The cables of a robot pass up through the middle of its base gearing. A tube fixed in the rotating column must keep them from the spinning parts and serve as the running surface of a grease seal. The datum is the underside of the column's floor boss; distances run downward unless stated.

- The boss has a 76 mm bore and is 26 mm high, above the datum.
- A radial lip seal for an 80 mm shaft lies from 6.5 to 16.5 mm. It turns at up to 1,000 rpm with the gear.
- Below it a gear sleeve of 84 mm bore spins, and ends at 177 mm. The cables must be covered beyond that.
- The cable bundle is 63 mm across and twists by 185° each way.
- A plastic bush of 65 mm bore, with a 76 mm flange, is pushed into the tube's lower mouth, and a rubber grommet that grips the cables into the upper one. Both are made for a 68 mm bore.
- The column is lowered onto the gearing, so the tube enters the seal blind.
- Semi-fluid grease outside. 400 a year.

At 1,000 rpm the seal's lip runs at π × 0.08 × 1,000 / 60 = 4.2 m/s, so it needs a hard, ground track. I turn the tube from C45, which can be induction hardened there.

The outside is 80 mm from the shoulder down, which leaves 2 mm to the spinning sleeve. The tube ends at 187 mm, 10 mm past it. The lower end tapers by 2.25 mm over 6 mm, to open the seal's lip as the column comes down. That brings the end to 75.5 mm, the usual lead-in for an 80 mm shaft. A taper of 1.5 mm would leave it 77 mm wide, and a column that hangs off centre could catch the lip and damage it. The bush's flange stands out 0.25 mm all round and would meet the lip first, so the bush must go in from below, through the open base, once the column is down. The 68 mm bore gives the bundle 2.5 mm all round, and 1 mm within the bush. Both its mouths are chamfered to let in the bush and the grommet, which keep the cables off the steel edges.

Above the shoulder the tube steps down to 75.9 mm and is bonded into the boss with retaining compound. The shoulder sets its height. At only 2 MPa, the bond of π × 75.9 × 24.5 mm² holds almost 12 kN, far more than seal drag and cable twist ask.

CAD program (CadQuery, mm):

```python
"""Cable tube. z points up from the robot's floor; the brief's datum, on which the shoulder lies, is at z = 402."""

import cadquery as cq

BOND = 0.05
FLOOR_LOW = 404
TUBE_D, TUBE_TRACK, TUBE_BORE, TUBE_LOW, TUBE_TOP = 76, 80, 68, 215, 428

TUBE_PROFILE = [
    (TUBE_BORE / 2 + 2, TUBE_LOW),
    (TUBE_TRACK / 2 - 2.25, TUBE_LOW),
    (TUBE_TRACK / 2, TUBE_LOW + 6),
    (TUBE_TRACK / 2, FLOOR_LOW - 2),
    (TUBE_D / 2 - BOND, FLOOR_LOW - 2),
    (TUBE_D / 2 - BOND, TUBE_TOP - 1.5),
    (TUBE_D / 2 - 0.5, TUBE_TOP),
    (TUBE_BORE / 2 + 2, TUBE_TOP),
    (TUBE_BORE / 2, TUBE_TOP - 2),
    (TUBE_BORE / 2, TUBE_LOW + 2),
]

result = cq.Workplane("XZ").polyline(TUBE_PROFILE).close().revolve(360, (0, 0, 0), (0, 1, 0))
```
